Closes the lower front of an equipment rack and is what the user pulls to bring out a sampling pump on its tray. Heights are from the floor.
- Opening: 458 mm between two fixed walls.
- Tray: its front wall is 432.6 mm wide, starts 12.7 mm from the left wall and runs from 140 to 200 mm. The part is fixed to it permanently.
- Slides: one fills the 12.7 mm between the tray and each wall, from 148 to 192 mm. They start 22 mm behind the part's face.
- When shut, its face lines up with the neighbouring panels. A frame rail lies 27 mm behind that plane, from 100 to 130 mm, and must be hidden.
- Pull: up to 100 N by hand. Nothing may stick out in front.
- Soft sample tubes hang over its top edge near the left end.
- Splashes and wiping.
- 40 a year.

A separate handle would stick out, so the part has to be its own handle. I let it rise to 218 mm, 18 mm above the tray's wall, and fold the top edge back by 20 mm. Fingers hook behind that lip.

It is a shallow pan of 1.5 mm DC01, laser-cut and folded on all four sides. The flat face then stays stiff without ribs, and the long cut edges face the back. A pull draws the sheet away from the tray's wall, down to the top row of spot welds, which I set 10 mm below the wall's edge. On that lever of 28 mm, 100 N bends the sheet by 2,800 N mm; over a hand's width of 100 mm that is 75 MPa, even without the lip's help.

The width of 454 mm leaves 2 mm to each wall. The lower edge at 100 mm covers the rail, and the 20 mm flanges stop 7 mm short of it and 2 mm short of the slides. Spot welds hold it to the tray before powder coating. Before folding, the flat blank is brushed on both faces until every cut edge is broken by 0.2 mm, for fingers and tubes. Breaking only those longer than 25 mm would leave sharp the 17 mm ends of the side flanges, bare at the top corners, and the 3 mm edges in the corner notches. The program draws the breaks down to the 17 mm ends; the notches' edges are broken by the same brushing, but not drawn.

CAD program (build123d, mm):

```python
"""Drawer front, drawn pulled out by 236: when shut, its face lies at y = 0. z is the height from the floor, and the left wall is at x = 692."""

from build123d import *

UP = (0, 0, 1)
DOWN = (0, 0, -1)
LEFT = (-1, 0, 0)
RIGHT = (1, 0, 0)
FRONT = (0, -1, 0)
SHEET = 1.5
EDGE_BREAK, LONG_EDGE = 0.2, 25  # the panels' cut edges are broken by brushing before they are folded and coated
PILLAR_X = 692
LINER_X = 1150
PLINTH = 100
DRAWER_OUT = 236
DRAWER_TOP = 218
DRAWER_LIP = 20


def block(x, y, z, mode=Mode.ADD):
    with Locations((x[0], y[0], z[0])):
        Box(x[1] - x[0], y[1] - y[0], z[1] - z[0], align=Align.MIN, mode=mode)


def pan(x, y, z, face, sides, t=SHEET):
    """A folded pan that fills x, y, z: its flat lies toward face, with a flange toward each of sides. An earlier flange covers the edge of a later one."""
    def axis(way):
        return [abs(v) for v in way].index(1)

    def cut_back(spans, way, by):
        low, high = spans[axis(way)]
        spans[axis(way)] = (low, high - by) if sum(way) > 0 else (low + by, high)

    def skin(way):
        spans = [x, y, z]
        cut_back(spans, tuple(-v for v in way), spans[axis(way)][1] - spans[axis(way)][0] - t)
        return spans

    flat = skin(face)
    for side in sides:
        cut_back(flat, side, 2 * t)
    block(*flat)
    for k, side in enumerate(sides):
        along = 3 - axis(face) - axis(side)
        leg = skin(side)
        cut_back(leg, face, 2 * t)
        for other in sides[:k]:
            if axis(other) == along:
                cut_back(leg, other, t + 0.2)
        block(*leg)
        centre = Vector(*[flat[i][0] if i == along else leg[i][sum(face) > 0] if i == axis(face) else flat[i][sum(side) > 0] for i in range(3)])
        edge = Face(Wire.make_polygon([centre + Vector(face) * t, centre + Vector(face) * 2 * t, *[centre + Vector(face) * r + Vector(*[i == along for i in range(3)]) * (flat[along][1] - flat[along][0]) for r in (2 * t, t)]]))
        revolve(edge, Axis(centre, Vector(face).cross(Vector(side))), 90)


def break_cut_edges(sheet, size, longer_than=LONG_EDGE):
    """Breaks a sheet's long cut edges, slots and windows on both faces; a size of 0 leaves them as the laser cuts them."""
    if not size:
        return
    normals = {}
    for face in sheet.faces():
        for edge in face.edges().filter_by(GeomType.LINE):
            normals.setdefault(edge, []).append(face.normal_at(edge.center()))
    rim = [edge for edge, sides in normals.items() if edge.length > longer_than and sides[0].dot(sides[-1]) < 0.5]
    windows = [edge for face in sheet.faces() for wire in face.inner_wires() if len(wire.edges()) > 1 for edge in wire.edges()]
    chamfer(list(dict.fromkeys(rim + windows)), size)


edge = EDGE_BREAK

with BuildPart() as part:
    pan((PILLAR_X + 2, LINER_X - 2), (-DRAWER_OUT, DRAWER_LIP - DRAWER_OUT), (PLINTH, DRAWER_TOP), FRONT, (LEFT, RIGHT, UP, DOWN))
    break_cut_edges(part, edge, longer_than=10)  # takes in the flanges' 17 mm ends; the notches' short edges are brushed too, but not drawn

result = part.part
```
